- Holds a robot wrist's cable inlet out from the side of a round housing.
- Datum: a flat on the housing, 16.9 mm wide; the inlet's axis stands square to it.
- The flat has an 11.5 mm hole. Another part fills the housing from 6.8 mm behind the flat, but for the wires' way: 14 mm wide, from 1 mm above the inlet's axis down.
- Above the inlet, a round seal from 8.7 mm off its axis and a rim from 11.4 mm jut 1.2 mm beyond the flat.
- Inlet: M12 × 1 male thread 6 mm long under an 18 mm flange; 17 thin wires run inward from it.
- Users screw the cable's plug on and off and tug at it.
- Splashes and dust must stay out.
- Needed: 1,200 a year.

The inlet's 18 mm flange needs a broad seat, while the housing offers only a narrow flat. I make a cone from 25 mm at its base to 19 mm at the flange, 10 mm high, standing on a 14 mm neck that fits within the flat. The base is wide enough to overlap the rim above, so the neck is 1.7 mm long and holds the cone 0.5 mm clear of it.

A 6 mm stub goes into the wall and ends 0.8 mm short of the part behind. It is 0.04 mm larger than its hole, so it presses in, closes the joint and needs no screws. The M12 × 1 thread is 7.5 mm deep for the inlet's 6, and a 9 mm bore takes the wires.

All of it is round, so it is turned from 6061 bar: stub and neck first, then the cone and thread while held on the stub.

CAD program (CadQuery, mm):

```python
"""Socket cone."""

import cadquery as cq

TIGHT = 0.04
LEAD_IN = 0.3
CONE = (25, 19, 10)
CONE_NECK = (14, 1.7)
CONE_STUB = (11.5, 6)
CONE_BORE = 9
CONE_THREAD_DEPTH = 7.5
SOCKET_THREAD = 12
SOCKET_PITCH = 1


def turned(profile):
    """Revolves (radius, z) about z; the profile is closed along the axis."""
    points = [(0, profile[0][1]), *profile, (0, profile[-1][1])]
    return cq.Workplane("XZ").polyline(points).close().revolve(360, (0, 0, 0), (0, 1, 0))


def stub_profile(diameter, length):
    """A spigot under z = 0, with its lead-in."""
    return [(diameter / 2 - LEAD_IN, -length), (diameter / 2, LEAD_IN - length), (diameter / 2, 0)]


def cone_profile(base, top, height):
    return [(base / 2, 0), (base / 2, 0.5), (top / 2, height)]


def socket_cone_profile():
    neck, gap = CONE_NECK
    return stub_profile(CONE_STUB[0] + TIGHT, CONE_STUB[1]) + [(neck / 2, 0), (neck / 2, gap)] + [(r, z + gap) for r, z in cone_profile(*CONE)]


cone = (
    turned(socket_cone_profile())
    .faces("<Z").workplane().hole(CONE_BORE)
    .faces("<Z").edges(cq.selectors.RadiusNthSelector(0)).chamfer(LEAD_IN)
    .faces(">Z").workplane()
    .cboreHole(
        SOCKET_THREAD - SOCKET_PITCH,
        SOCKET_THREAD,
        CONE_THREAD_DEPTH,
        depth=CONE_THREAD_DEPTH + 1.5 * SOCKET_PITCH,
    )
)

result = cone
```
